An electric motor drives the upper blade of a hedge trimmer's head from behind. Design the stand between the head's belt case and the motor's mounting plate.

- Datum: the blade spindle's axis. The plate's face must stand 66 from the case.
- The case is 4 mm steel sheet. Its end is 105 from the datum. Case and plate each have a 130 mm opening round the datum, which must stay clear for the shaft coupling.
- The plate is 12 thick, with M12 bolts on a 215 circle at 0, 90, 180 and 270 degrees. At 45 degrees to these it has flats, 220 across. The bolts' tips may stand through by 1.
- The motor weighs 24 kg, with its centre 224 from the case, and gives up to 23 N m.
- Twigs and rain must not reach the coupling.
- The motor is centred later, at its flange.
- 60 a year.

A short length of square tube meets all of this with two saw cuts: 150 x 150 x 5 in S235, 66 long. It closes the coupling in on all sides, and its inside width of 140 clears the 130 mm openings.

The square fits the plate. Its corners, rounded to 10, reach 102 from the axis and point at the flats, 110 out, which leaves 8 mm for the weld. Its sides lie 75 out, well inside the bolts, whose edges begin at 101.5.

The motor's weight makes 24 x 9.81 x 0.224 = 53 N m at the case. That hardly loads the tube, but the case is only 4 mm sheet. A 150 mm foot turns the moment into about 350 N at each side.

The later centring takes up a sideways error, but not a tilt. So the ends are sawn parallel, and after welding the plate's distance from the case may vary by 0.3 mm across the tube. That tilts the motor by 0.3 / 150, or 0.1 degrees, which the shaft's jaw coupling takes. Within this limit the sawn ends need no machining.

The model, in build123d:

```python
"""Pedestal."""

from build123d import *

CASE_X = -280
PEDESTAL = 150
PEDESTAL_T = 5
MOTOR_X = -196
MOTOR_PLATE_T = 12
MOTOR_RING_T = 6
CUT = Mode.SUBTRACT


def hollow_section(w, h, t, r, plane=Plane.YZ):
    with BuildSketch(plane) as section:
        RectangleRounded(w, h, r)
        RectangleRounded(w - 2 * t, h - 2 * t, r - t, mode=CUT)
    return section.sketch


PEDESTAL_L = MOTOR_X - MOTOR_RING_T - MOTOR_PLATE_T - CASE_X

with BuildPart() as pedestal:
    extrude(hollow_section(PEDESTAL, PEDESTAL, PEDESTAL_T, 2 * PEDESTAL_T, Plane.XY), PEDESTAL_L)

result = pedestal.part
```
